- Job: passes the forearm-roll motor's torque to the hollow input of a strain-wave reducer in a welding robot.
- Datum: the reducer input's end face, on its axis; forward is into the reducer.
- Reducer input: 67.96 mm outside, 55 mm bore, six M3 threads on a 62 mm circle in the end face.
- Driving pinion: 47 teeth, module 1, 20°, axis 62 mm away, teeth from 8 mm behind the datum to 2 mm ahead.
- A 54 mm tube, which turns with the forearm, runs through the middle.
- Room: 56 mm radius, with a wall 14 mm behind the datum.
- Torque 2.1 N m rated, 6.2 N m in short peaks; up to 3,600 rpm, both ways.
- Sealed room with grease.
- 4,000 a year.

A centre distance of 62 mm with a 47-tooth pinion leaves 77 teeth. Peak force on them is 6.2 N m / 0.0385 m = 161 N. Over 10 mm of face that gives about 350 MPa of contact stress, or 500 with dynamic factors, and tempered 42CrMo4 endures roughly 700. So I buy the steel already tempered and harden nothing afterwards, which would distort the teeth.

The blank is turned from tube. A 68 mm recess, 2 mm deep, fits over the reducer's input and centres the gear. It is ground first, and the teeth are then hobbed from it, so they run true to the reducer. 

Six 3.4 mm holes take M3 screws from behind. Their 3 mm heads leave 3 mm to the wall. The 55 mm bore clears the tube by 0.5 mm all round.

The part in CadQuery (millimetres):

```python
"""J4 gear. Z points forward along the axis, and the datum, the reducer input's end face, lies at z = 144."""

import math
import cadquery as cq

CLEAR = {3: 3.4, 4: 4.5, 5: 5.5, 6: 6.6, 8: 9, 10: 11, 12: 13.5}
ROLL_BORE = 55
ROLL_TEETH = (47, 77)
ROLL_GEAR_X = 136
ROLL_GEAR_W = 10
ROLL_GEAR_CIRCLE = 62
MODULE, BACKLASH = 1, 0.06


def gear_outline(plane, teeth):
    """Involute teeth of 20 degrees, the first of them on x."""
    pitch = MODULE * teeth / 2
    base, root, tip = pitch * math.cos(math.radians(20)), pitch - 1.25 * MODULE, pitch + MODULE

    def involute(r):
        pressure = math.acos(min(base / r, 1))
        return math.tan(pressure) - pressure

    def flank(k, side, r):
        angle = math.tau * k / teeth + side * ((math.pi * MODULE / 2 - BACKLASH) / (2 * pitch) + involute(pitch) - involute(r))
        return r * math.cos(angle), r * math.sin(angle)

    outline = plane.moveTo(*flank(0, -1, root))
    for k in range(teeth):
        if k:
            outline = outline.lineTo(*flank(k, -1, root))
        outline = (
            outline.threePointArc(flank(k, -1, pitch), flank(k, -1, tip))
            .lineTo(*flank(k, 1, tip))
            .threePointArc(flank(k, 1, pitch), flank(k, 1, root))
        )
    return outline.close()


teeth = ROLL_TEETH[1]

result = (
    gear_outline(cq.Workplane("XY", origin=(0, 0, ROLL_GEAR_X)), teeth)
    .extrude(ROLL_GEAR_W)
    .faces(">Z")
    .workplane(origin=(0, 0, 0))
    .cboreHole(ROLL_BORE, 68, 2)
    # screws
    .polarArray(ROLL_GEAR_CIRCLE / 2, 30, 360, 6)
    .hole(CLEAR[3])
)
```
